The visible outside of a robot waitress's left arm. Datum: the elbow's centre, in the plane where the outer and inner halves meet.

- Edge shared with the inner half, as half-widths. Upper arm: 48 mm at the elbow, 38 at 40 up, 43 at 120, 54 at 345, closing to 11 at 411. Forearm: 36 near the elbow, about 32 at the wrist.
- The upper arm leans back 2.5 degrees. The forearm rises 16 degrees and ends 335 mm forward, against a steel plate 58 mm wide, centred on the forearm and round at its lower end. The plate has an 8 mm hole 21 mm below the forearm's axis; no lead passes it on this arm.
- Inside: a welded frame of 25 mm square tube, centred on the parting plane, up to 350 mm above the elbow. Its shoulder joint enters from the inner side.
- Two plastic formers, 10 mm thick, are glued to tube and skin: 200 mm up the upper arm and 300 mm along the forearm. Plastic strips, 2 mm thick, are bonded behind the seam and lap 12 mm onto each half.
- The arm doesn't move and the shell carries no load but knocks and grips.
- Painted white, wiped daily.
- 300 a year.

Since the arm never bends, upper arm, elbow and forearm can be one skin, with no joint to gape at the elbow. At 300 a year that is a thermoformed ABS piece, 2 mm thick: it carries nothing but knocks and grips, and two formers hold it to the frame, which stands 15 to 35 mm behind it.

The half is 46 mm deep at the elbow, 36 above it, 50 at the shoulder and about 30 at the wrist. At the wrist that still leaves some 15 mm between skin and tube. All walls have 2 degrees of draft away from the parting plane, so the piece lifts off its tool.

Where the forearm runs into the upper arm, an 8 mm blend replaces a sharp valley, in which the sheet would thin and paint would gather. The shoulder end is closed and rounded. The wrist end is cut upright, a bond line's width short of the steel plate. There the skin's inside reaches 31 mm below the forearm's axis and the plate only 29, so the cut alone would leave a crescent up to 2 mm high open under the wrist, and wiping would drive water and dirt into the arm. Once both halves are bonded, a bead of white sealant closes it, laid into the corner between the plate's rim and the skin's cut edge. A push-in blind plug closes the plate's unused 8 mm hole. The model still lacks both the bead and the plug: they must go into the arm's parts list and assembly steps.

CAD program (CadQuery, mm):

```python
"""Left arm outer. Origin at the elbow's centre on the parting plane: X forward, Y up, the finished half toward -Z."""

import math
import cadquery as cq

DRAFT = 2
GLUE = 0.16
ARM_WALL = 2
ARM_BACK = 2.5
FOREARM_RISE = 16
WRIST = 335  # the steel plate's face; white sealant closes the skin's end against it at assembly
UPPER_ARM = [(-45, 8, 8, 8, 2, 2), (-39, 24, 23, 23, 2, 2), (-24, 41, 39, 39, 2, 2), (0, 48, 46, 46, 2, 2), (20, 44, 42, 42, 2, 2), (40, 38, 36, 36, 2, 2), (120, 43, 38, 38, 2.1, 2.1),
             (220, 48, 42, 42, 2.2, 2.2), (290, 52, 47, 54, 2.3, 2.3), (345, 54, 50, 66, 2.3, 2.5), (380, 48, 44, 66, 2.2, 2.5), (402, 31, 28, 58, 2.1, 2.4), (411, 11, 10, 38, 2, 2.2)]
FOREARM = [(0, 36, 34, 34, 2, 2), (60, 36, 34, 34, 2, 2), (200, 34, 32, 32, 2, 2), (385, 31, 29, 29, 2, 2)]
ELBOW_BLEND = 8


def blend(rows):
    """A function of the run along the rows that passes through them and never overshoots, and the run at each row."""
    steps = [math.hypot(b[0] - a[0], max(abs(b[1] - a[1]), abs(b[2] - a[2]))) for a, b in zip(rows, rows[1:])]
    rates = [[(v - u) / h for u, v in zip(a, b)] for a, b, h in zip(rows, rows[1:], steps)]
    slopes = [rates[0], *([2 * p * q / (p + q) if p * q > 0 else 0 for p, q in zip(a, b)] for a, b in zip(rates, rates[1:])), rates[-1]]
    runs = [sum(steps[:k]) for k in range(len(steps) + 1)]

    def row(s):
        k = min(max(sum(r <= s for r in runs) - 1, 0), len(steps) - 1)
        t, h = (s - runs[k]) / steps[k], steps[k]
        return [(1 + 2 * t) * (1 - t) ** 2 * a + t * (1 - t) ** 2 * h * p + t * t * (3 - 2 * t) * b + t * t * (t - 1) * h * q for a, b, p, q in zip(rows[k], rows[k + 1], slopes[k], slopes[k + 1])]
    return row, runs


def half(table, side):
    """Rows (station, half width, depth, fullness) of a table's first (0) or second (1) half."""
    return tuple((r[0], r[1], r[2 + side], r[4 + side]) for r in table)


def rim_point(row, turn):
    """A point of a section across X, from +Y (turn 0) over +Z to -Y (turn 180)."""
    x, wide, deep, n = row
    c, s = math.cos(math.radians(turn)), math.sin(math.radians(turn))
    r = (abs(c) ** n + abs(s) ** n) ** (-1 / n)
    return cq.Vector(x, wide * r * c, deep * r * s)


def skin_point(row, run, turn, out=0):
    """The point so far outside the skin, with draft toward Z."""
    along = rim_point(row(run + 1), turn) - rim_point(row(run - 1), turn)
    across = rim_point(row(run), turn + 0.5) - rim_point(row(run), turn - 0.5)
    point, normal = rim_point(row(run), turn), across.cross(along).normalized()
    return point + normal * out - cq.Vector(normal.x, normal.y, 0) * (point.z * math.tan(math.radians(DRAFT)))


def skin(rows, out=0.0):
    """One half as a solid along X, half a bond line above Z = 0, grown by out."""
    row, runs = blend(rows)
    stations = [a + (b - a) * k / n for a, b in zip(runs, runs[1:]) for n in [max(2, min(round((b - a) / 14), 3))] for k in range(n)] + [runs[-1]]
    sections = []
    for run in stations:
        points = [skin_point(row, run, turn, out) for turn in (*range(0, 181, 9), 0.18, 179.82)]
        if run in (stations[0], stations[-1]):  # flat ends; the small ones, which close a shell, have draft
            closes = (-1 if run == stations[0] else 1) * (row(run)[1] < 20)
            points = [cq.Vector(row(run)[0] + closes * (out - math.tan(math.radians(DRAFT)) * p.z), p.y, p.z) for p in points]
        slopes = [(points[21] - points[0]) * 1000, (points[20] - points[22]) * 1000]
        points = [p + cq.Vector(0, 0, GLUE / 2) for p in points[:21]]
        edge = cq.Edge.makeSpline(points, tangents=slopes, parameters=[k / 20 for k in range(21)], scale=False)
        sections.append(cq.Wire.assembleEdges([edge]))
    if rows[0][1:] == rows[1][1:]:
        sections.reverse()  # from the curved end
    surface = next(face for face in cq.Solid.makeLoft(sections).Faces() if face.geomType() == "BSPLINE")
    edges = sorted(surface.Edges(), key=lambda e: e.Center().z)
    rims, arches = edges[:2], edges[2:]
    chords = [cq.Edge.makeLine(arch.startPoint(), arch.endPoint()) for arch in arches]
    loops = [[*rims, *chords], *([arch, chord] for arch, chord in zip(arches, chords))]
    flats = [cq.Face.makeFromWires(cq.Wire.assembleEdges(loop)) for loop in loops]
    return cq.Solid.makeSolid(cq.Shell.makeShell([surface, *flats])).fix()


def arm_body(side, out):
    """Upper arm, elbow and forearm of the outer (0) or inner (1) half, about the elbow."""
    upper_arm = skin(half(UPPER_ARM, side), out).moved(cq.Location((0, 0, 0), (0, 0, 1), 90 + ARM_BACK))
    lower_arm = skin(half(FOREARM, side), out).moved(cq.Location((0, 0, 0), (0, 0, 1), FOREARM_RISE))
    body = upper_arm.fuse(lower_arm).clean().Solids()[0]
    forearm, upper = [face for face in body.Faces() if face.geomType() == "BSPLINE"]
    elbow = [edge for edge in forearm.Edges() if any(edge.isSame(other) for other in upper.Edges())]
    return body.fillet(ELBOW_BLEND - out, elbow)


side = 0

limits = cq.Workplane("XY").box(WRIST - GLUE + 100, 4000, 101, centered=False).translate((-100, -2000, -1))
arm = (
    cq.Workplane(obj=arm_body(side, 0))
    .intersect(limits)
    .cut(cq.Workplane(obj=arm_body(side, -ARM_WALL)))
    .mirror("XY")
)

result = arm
```
